- Carries a stepper motor, through a rubber damper, on a camera head's frame.
- 4,000 a year: two in each of 2,000 heads.
- Damper: flat face with two M3 threads on one diagonal of a 31 mm square, Ø22.5 opening round the shaft. The shaft is 24 mm above the frame's pads.
- Frame: two tapped M3 holes, 22 mm apart across the shaft, 17.5 mm beyond the damper's face on the pulley side.
- Belt: runs 11 mm beyond that face and pulls sideways, along the line of the two holes, with 30 N and at peaks 50 N. The motor must shift ±2 mm that way to tension it.
- Room: within the motor's 42.3 mm square outline, and down to the pads.
- The frame's screws are reached from above. Dry, indoors.

An upright face and a foot at right angles make this a single bend. I take 1.5 mm DC01, laser-cut and zinc-plated.

The foot points toward the pulley, so it lies under the belt's pull. Its two slots are 7.4 mm long and 3.4 mm wide, which gives the 4 mm of belt adjustment. A 50 N pull at 24 mm height puts only 1,200/22 = 55 N into a screw.

The belt also twists the face, with 50 × 11 = 550 N mm. Beside the 22.5 mm opening 19.5 mm of width is left, and there the shear stress is about 38 MPa, well inside what mild steel takes.

All four holes of the 31 mm square are cut, so the damper fits on either diagonal. The face is 42 wide and 45 high and stays within the motor's outline.

The part in build123d (millimetres):

```python
"""Motor bracket, drawn lying on its face: y is the height above the frame's pads, z runs from the damper's face toward the pulley, and x = 0 is below the shaft."""

import math
from build123d import *

CLEAR = {3: 3.4, 4: 4.5, 5: 5.5}
PLATE_TOP = 7
GUARD_X = 50
GUARD_Z = 13
MOTOR_Z = 24
MOTOR_HOLES = 31
MOTOR_PILOT = 22
BRACKET_T, BRACKET_HALF, BRACKET_H, BRACKET_FOOT = 1.5, 21, 45, 22
BRACKET_SLOT_X, BRACKET_SLOT_Z, BRACKET_SLOT_L = 11, 17.5, 7.4
TRAY_SQUARE = 38
ARM_PANEL_SCREWS = ((38.5, 141), (38.5, 175))
PANEL_T = 1.2
CLINCH_D = 4.2
BASE_PANEL_HALF = 55
BASE_PANEL_H = 49.5
BASE_PANEL_FOOT = 26
BASE_FOOT_HALF = 53.4
BASE_PANEL_SCREWS, BASE_PANEL_TIES = ((-30, 21), (30, 21)), ((-17, 44), (17, 44))
ARM_PANEL_Y, ARM_PANEL_Z, ARM_PANEL_HALF, ARM_PANEL_H, ARM_PANEL_FOOT = 59, 154, 53, 45, 25
ARM_FOOT_END, ARM_FOOT_NARROW = -27, 15.5
SOCKETS = {
    "BNC socket": (9.6, None, 27, 8.3, None, 8),
    "HDMI socket": (15, 5.6, 13, 14, 4.6, 7),
    "RJ45 socket": (16, 16.5, 16.5, 11.7, 7, 13),
    **dict.fromkeys(("Mini DIN socket", "Zoom socket"), (12, None, 12.5, 9.5, None, 7)),  # mini-DIN: eight pins for the remote lead, four for the zoom encoder
    "DC socket": (10, None, 13, 5.7, None, 9),
    "Tally jack": (6, None, 13.5, 3.6, None, 11),
    "USB socket": (13.1, 5.8, 13, 12.5, 5.1, 9),
    "Voltage switch": (11, 5, 12.5, 7, 2.6, 1.5),
    "DIP switch": (12.3, 9.8, 12, 10, 4, 1),
    "Power switch": (14, 9, 13.5, 11, 6.5, 1),
    "Terminal block": (21, 11, 28, 3, 3, 6),
    "IR receiver": (6, None, 12.5, 0, None, 0),
}
BNC_THREAD = 12.7
BNC_FLAT = 5.8
HDMI_SCREW = 8.5
BASE_PORTS = (("BNC socket", -39, 17), ("BNC socket", 20, 16.5), ("BNC socket", 30, 32), ("HDMI socket", -43, 36.5), ("RJ45 socket", 44.6, 17.8), ("RJ45 socket", -21.5, 27.1),
              ("Power switch", -16, 12.5), ("DC socket", -1, 16), ("Terminal block", 1, 28.5), ("IR receiver", 49, 31.5))
ARM_PORTS = (("BNC socket", 41.5, 12.5), ("BNC socket", 23, 12.5), ("BNC socket", 23, 31), ("HDMI socket", 42, 31), ("RJ45 socket", -40.5, 13.5), ("RJ45 socket", -40.5, 33.5),
             ("Mini DIN socket", 7.5, 11.5), ("Zoom socket", 7.5, 35.5), ("USB socket", -26, 23.5), ("Tally jack", -3.8, 35), ("DC socket", -6.5, 11.5),
             ("Voltage switch", -16.5, 12), ("DIP switch", -14.3, 35))
BASE_POSTS, ARM_POSTS = ((-29.3, 9), (9, 9), (30.3, 9), (42, 38.5)), ((11.2, 23.5), (-25.5, 9), (-25.5, 38))
TRAY_T, TRAY_R, TRAY_Z, TRAY_FRONT, TRAY_REAR, TRAY_END, TRAY_TIP, TRAY_LEG_H = 5, 7, -55, -37, 85, 139, 157.5, 83
LOBE_HALF = 34
LOBE_TIP_HALF = 15
CAMERA_SLOT_W = 6.6
CAMERA_SLOTS = (61, 101)


def tan(degrees):
    return math.tan(math.radians(degrees))


def polar(r, degrees, centre=(0, 0)):
    return centre[0] + r * math.cos(math.radians(degrees)), centre[1] + r * math.sin(math.radians(degrees))


def ring(r, count, first=0):
    return [polar(r, first + k * 360 / count) for k in range(count)]


def box(x0, x1, y0, y1, r=0):
    return [(x0, y0, r), (x1, y0, r), (x1, y1, r), (x0, y1, r)]


def both(half):
    """A right half, from bottom to top, and its mirror image."""
    return [*half, *((-p[0], *p[1:]) for p in reversed(half))]


def corners(points):
    """Each corner as (place, radius, way in, way out, turn in radians)."""
    spots = [Vector(p[0], p[1]) for p in points]
    for k, p in enumerate(points):
        a, b = (spots[k] - spots[k - 1]).normalized(), (spots[(k + 1) % len(spots)] - spots[k]).normalized()
        yield spots[k], p[2] if len(p) > 2 else 0, a, b, math.atan2(a.cross(b).Z, a.dot(b))


def inset(points, by, least=0.5):
    """The outline moved inward, with concentric corners."""
    moved = []
    for spot, r, a, b, turn in corners(points):
        p = spot + Vector(-a.Y - b.Y, a.X + b.X) * (by / (1 + a.dot(b)))
        moved.append((p.X, p.Y, max(r - math.copysign(1, turn) * by, least) if r else 0))
    return moved


def rim(points):
    """The closed wire of an outline."""
    ends, edges = [], []
    for spot, r, a, b, turn in corners(points):
        reach = r * math.tan(abs(turn) / 2)
        middle = spot + (b - a).normalized() * r * (1 / math.cos(turn / 2) - 1) if reach > 1e-6 else None
        ends.append((spot - a * reach, middle, spot + b * reach))
    for (start, middle, end), after in zip(ends, ends[1:] + ends[:1]):
        if middle is not None:
            edges.append(Edge.make_three_point_arc(start, middle, end))
        if (after[0] - end).length > 1e-6:
            edges.append(Edge.make_line(end, after[0]))
    return Wire(edges)


def sketch(points, z=0, plane=Plane.XY):
    return plane.offset(z) * Face(rim(points))


def prism(points, z0, z1, draft=0, plane=Plane.XY):
    """The outline at z0 drawn to z1, narrowing by the draft."""
    if not draft:
        return Solid.extrude(sketch(points, z0, plane), plane.z_dir * (z1 - z0))
    narrow = inset(points, abs(z1 - z0) * tan(draft), 0.2)
    return Solid.make_loft([plane.offset(z0) * rim(points), plane.offset(z1) * rim(narrow)], ruled=True)


def turned(profile, plane=Plane.XY, at=(0, 0), angle=360):
    """A profile of (r, z) corners revolved about the plane's normal."""
    return plane * (Pos(*at) * Solid.revolve(sketch(profile, 0, Plane.XZ), angle, Axis.Z))


def pegs(d, z0, z1, spots=((0, 0),), draft=0, plane=Plane.XY):
    """Round bosses or holes, d across at z0 and narrowing toward z1."""
    far = d / 2 - abs(z1 - z0) * tan(draft)
    return [turned([(0, z0), (d / 2, z0), (far, z1), (0, z1)], plane, spot) for spot in spots]


def slot(x0, x1, y, w):
    """A round-ended slot along x, by its overall ends."""
    return box(x0, x1, y - w / 2, y + w / 2, w / 2)


def join(*bodies, mode=Mode.ADD):
    add([s for body in bodies for s in (body if isinstance(body, list) else [body])], mode=mode)


def cut(*tools):
    join(*tools, mode=Mode.SUBTRACT)


def bent(plate, flange, t, r):
    """Sheet with one square bend along x: the plate lies on z = 0, the flange stands behind y = 0. Both outlines start and end at the bend."""
    x0, x1 = plate[-1][0], plate[0][0]
    quarter = Solid.revolve(sketch(box(x0, x1, 0, t), -(r + t), Plane.XZ), -90, Axis((0, r + t, r + t), (1, 0, 0)))
    return [prism(plate, 0, t), quarter, prism(flange, 0, -t, plane=Plane.XZ)]


def socket_hole(kind, x, y, turn=False):
    """A round hole is (x, y, d); any other is an outline."""
    w, h = SOCKETS[kind][:2]
    if kind == "BNC socket":  # with a flat, against the bayonet's twist
        r = BNC_THREAD / 2 + 0.1
        end = math.degrees(math.asin((BNC_FLAT + 0.1) / r))
        return [(x + p[0], y + p[1], *p[2:]) for p in both([(r, -r, r), (r, r * tan(end / 2), r), polar(r, end)])]
    if h is None:
        return x, y, w + 0.4
    w, h = (h, w) if turn else (w, h)
    return box(x - w / 2 - 0.2, x + w / 2 + 0.2, y - h / 2 - 0.2, y + h / 2 + 0.2, 0.2)


def sheet_holes(holes, z0, z1, plane=Plane.XY):
    return [prism(h, z0, z1, plane=plane) if isinstance(h, list) else pegs(h[2], z0, z1, [h[:2]], plane=plane)[0] for h in holes]


def leaf(half, start, end, r):
    return [(half, start), (half, end, r), (-half, end, r), (-half, start)]


def tray_deck(edge=0, start=TRAY_R + TRAY_T):
    middle = (TRAY_FRONT + TRAY_REAR) / 2
    lobe = [(LOBE_HALF, TRAY_END, 8), (LOBE_TIP_HALF, TRAY_TIP, 16)]
    tip = [(middle + x, *rest) for x, *rest in both(lobe)]
    deck = [(TRAY_REAR, start), (TRAY_REAR, TRAY_END, 12), *tip, (TRAY_FRONT, TRAY_END, 12), (TRAY_FRONT, start)]
    return inset(deck, edge) if edge else deck


MOTOR_SCREWS = ring(MOTOR_HOLES / math.sqrt(2), 4, 45)
GUARD_SCREWS = [(s * GUARD_X, GUARD_Z - PLATE_TOP) for s in (-1, 1)]
BASE_HDMI_SCREW, ARM_HDMI_SCREW = (BASE_PORTS[3][1], BASE_PORTS[3][2] - HDMI_SCREW), (ARM_PORTS[3][1] - HDMI_SCREW, ARM_PORTS[3][2])
ARM_FOOT = [*leaf(ARM_PANEL_HALF, 2 * PANEL_T, ARM_PANEL_FOOT, 2)[:2], (ARM_FOOT_END, ARM_PANEL_FOOT, 2), (ARM_FOOT_END, ARM_FOOT_NARROW, 2), *leaf(ARM_PANEL_HALF, 2 * PANEL_T, ARM_FOOT_NARROW, 2)[2:]]
SHEETS = {
    "motor bracket": dict(t=BRACKET_T, r=BRACKET_T, plate=leaf(BRACKET_HALF, 2 * BRACKET_T, BRACKET_H, 3), flange=leaf(BRACKET_HALF, 2 * BRACKET_T, BRACKET_FOOT, 3),
                          holes=[(0, MOTOR_Z, MOTOR_PILOT + 0.5), *((x, MOTOR_Z + y, CLEAR[3]) for x, y in MOTOR_SCREWS)],
                          flange_holes=[slot(s * BRACKET_SLOT_X - BRACKET_SLOT_L / 2, s * BRACKET_SLOT_X + BRACKET_SLOT_L / 2, BRACKET_SLOT_Z, CLEAR[3]) for s in (-1, 1)]),
    "base panel": dict(t=PANEL_T, r=PANEL_T, flange=leaf(BASE_FOOT_HALF, 2 * PANEL_T, BASE_PANEL_FOOT, 2),
                       plate=both([(BASE_FOOT_HALF, 2 * PANEL_T), (BASE_FOOT_HALF, 3 * PANEL_T), (BASE_PANEL_HALF, 5 * PANEL_T, 1), (BASE_PANEL_HALF, BASE_PANEL_H, 2)]),
                       holes=[*(socket_hole(*port) for port in BASE_PORTS), *((*p, CLINCH_D) for p in BASE_POSTS), *((*p, CLEAR[3]) for p in (*GUARD_SCREWS, *BASE_PANEL_TIES, BASE_HDMI_SCREW))],
                       flange_holes=[(*p, CLEAR[3]) for p in BASE_PANEL_SCREWS]),
    "arm panel": dict(t=PANEL_T, r=PANEL_T, plate=leaf(ARM_PANEL_HALF, 2 * PANEL_T, ARM_PANEL_H, 2), flange=ARM_FOOT,
                      holes=[*(socket_hole(*port, True) for port in ARM_PORTS), *((*p, CLINCH_D) for p in ARM_POSTS), (*ARM_HDMI_SCREW, CLEAR[3])],
                      flange_holes=[(ARM_PANEL_Z - z, ARM_PANEL_Y - y, CLEAR[3]) for y, z in ARM_PANEL_SCREWS]),
    "tray": dict(t=TRAY_T, r=TRAY_R, plate=tray_deck(),
                 flange=[(TRAY_REAR, TRAY_R + TRAY_T), (TRAY_REAR, TRAY_LEG_H - 25, 15), (TRAY_REAR - 20, TRAY_LEG_H, 15), (TRAY_FRONT, TRAY_LEG_H, 8), (TRAY_FRONT, TRAY_R + TRAY_T)],
                 holes=[slot(TRAY_FRONT + 14, TRAY_REAR - 14, y, CAMERA_SLOT_W) for y in CAMERA_SLOTS],
                 flange_holes=[slot(TRAY_FRONT + 9, TRAY_REAR - 30, -TRAY_Z + s * TRAY_SQUARE / 2, CLEAR[5]) for s in (-1, 1)]),
}


def sheet_piece(t, r, plate, flange, holes, flange_holes):
    with BuildPart() as piece:
        add(bent(plate, flange, t, r))
        cut(sheet_holes(holes, 0, t), sheet_holes(flange_holes, 0, -t, Plane.XZ))
    return piece.part


result = sheet_piece(**SHEETS['motor bracket'])
```
